This part is the main structure of a racing quadcopter. It joins four motors and carries everything else. Positions are in mm from its centre, x and y level.

- Motor axes at (±31.1, ±31.1). Each motor stands on top with four M2 screws on a 9 mm circle, one of them toward +x. Its shaft end and clip, 4 mm across, stick out below the foot.
- Electronics stack on top: screws at (±10, ±10), M3 or M2 in shoulder washers.
- Four round posts, 3.5 mm across and threaded M2, stand on top at (±18.3, 0) and (0, ±18.3), held by M2 x 6 screws from below.
- A battery hangs underneath on a 7 mm strap.
- Each motor pulls up 1.2 N. In a crash one motor mount takes 60 N upward.
- Mass: 6 g at most.
- Used outdoors, with constant vibration.
- 3,000 a year.

The 60 N crash load decides nearly everything here. The part is one flat X, drilled and routed from 2 mm carbon-epoxy. Each arm is 7.8 mm wide at its root, 25.9 mm from the motor axis, so bending is 60 × 25.9 / 5.2 = 300 MPa, with an estimated peak of 420 against 580 MPa. At 1.5 mm the peak would reach about 750 MPa. In 2 mm aluminium the part would weigh 9 g.

The arms lie at 45 degrees to the weave, so 45 degree plies sit right under the faces. Arms taper toward the motors as the bending falls, then flare on a 30 mm radius into the pads. A 4 mm lobe surrounds each motor screw, with hollows between to save mass, and a 4.2 mm hole clears the shaft clip.

Round 4.8 mm ears carry the posts. Four triangular windows lighten the middle, leave an X of material in line with the arms, and pass the strap.

The part in build123d (millimetres):

```python
"""Base plate."""

from math import cos, radians, sqrt
from build123d import *

BASE_T = 2
SCREW_HOLE = 2.2  # ISO 273 fine
UPRIGHT_R = 18.3  # the uprights stand in a diamond, between the arms
EAR_D = 4.8  # the plate round each upright
WHEELBASE = 88
BODY_W = 30
ARM_ROOT_W, ARM_TIP_W = 9, 6  # the taper, at the frame's centre and at the motor's axis
ARM_FLARE_R = 30
ARM_ROOT_R = 2
EAR_ROOT_R = 2
MOTOR_PCD = 9  # 11xx motor foot: 4 x M2 on a 9 mm circle
SHAFT_HOLE = 4.2  # clears the motor's shaft and clip
PAD_W, PAD_LOBE_D, PAD_HOLLOW_R = 8, 4, 2.5
STACK_PITCH, STACK_HOLE = 20, 3.2  # 20 x 20 mm flight controller stack: M3 (ISO 273 fine), or M2 in shoulder washers
VENT_APEX, VENT_BASE, VENT_R = 3.5, 9, 1  # right-angled windows, measured from the centre
UPRIGHTS = [(UPRIGHT_R, 0), (0, UPRIGHT_R), (-UPRIGHT_R, 0), (0, -UPRIGHT_R)]


def corners_at(sketch, points):
    """The sketch's vertices that lie nearest to the points."""
    return [sketch.vertices().sort_by_distance((x, y, 0))[0] for x, y in points]


def all_quadrants(x, y):
    return [(x, y), (-x, y), (-x, -y), (x, -y)]


def rounded_polygon(corners):
    """A polygon through (x, y, radius), each corner rounded with its own radius."""
    with BuildSketch(mode=Mode.PRIVATE) as shape:
        Polygon(*[corner[:2] for corner in corners], align=None)
        for x, y, radius in corners:
            fillet(corners_at(shape, [(x, y)]), radius)
    return shape.sketch


def arm_sketch():
    """One arm along x, flaring into its four-lobed motor pad."""
    motor = WHEELBASE / 2
    lobe = MOTOR_PCD / 2 * cos(radians(45))
    with BuildSketch(mode=Mode.PRIVATE) as arm:
        Polygon((0, -ARM_ROOT_W / 2), (motor, -ARM_TIP_W / 2), (motor, ARM_TIP_W / 2), (0, ARM_ROOT_W / 2), align=None)
        with Locations((motor, 0)):
            Rectangle(PAD_W, PAD_W)
            with PolarLocations(MOTOR_PCD / 2, 4, start_angle=45):
                Circle(PAD_LOBE_D / 2)
        gap = lobe - sqrt((PAD_LOBE_D / 2) ** 2 - (PAD_W / 2 - lobe) ** 2)
        hollows = [(motor + x, y) for x, y in all_quadrants(gap, PAD_W / 2)]
        hollows += [(motor + PAD_W / 2, gap), (motor + PAD_W / 2, -gap)]
        fillet(corners_at(arm, hollows), PAD_HOLLOW_R)
        fillet(corners_at(arm, [(motor - lobe - PAD_LOBE_D / 2, y) for y in (lobe, -lobe)]), ARM_FLARE_R)
    return arm.sketch


arm = arm_sketch()
vent_half = VENT_BASE - VENT_APEX
vent = rounded_polygon([(VENT_APEX, 0, VENT_R), (VENT_BASE, -vent_half, VENT_R), (VENT_BASE, vent_half, VENT_R)])
edge = BODY_W / 2
with BuildPart() as plate:
    with BuildSketch() as outline:
        Rectangle(BODY_W, BODY_W)
        for angle in (0, 90):
            SlotCenterToCenter(2 * UPRIGHT_R, EAR_D, rotation=angle)
        with PolarLocations(0, 4, start_angle=45):
            add(arm)
        for along, radius in ((EAR_D / 2, EAR_ROOT_R), (edge - ARM_ROOT_W / sqrt(2), ARM_ROOT_R)):
            fillet(corners_at(outline, all_quadrants(edge, along) + all_quadrants(along, edge)), radius)
        with PolarLocations(0, 4):
            add(vent, mode=Mode.SUBTRACT)
    extrude(amount=BASE_T)
    with PolarLocations(WHEELBASE / 2, 4, start_angle=45):
        Hole(SHAFT_HOLE / 2)
        with PolarLocations(MOTOR_PCD / 2, 4, start_angle=45):
            Hole(SCREW_HOLE / 2)
    with GridLocations(STACK_PITCH, STACK_PITCH, 2, 2):
        Hole(STACK_HOLE / 2)
    with Locations(*UPRIGHTS):
        Hole(SCREW_HOLE / 2)

result = plate.part
```
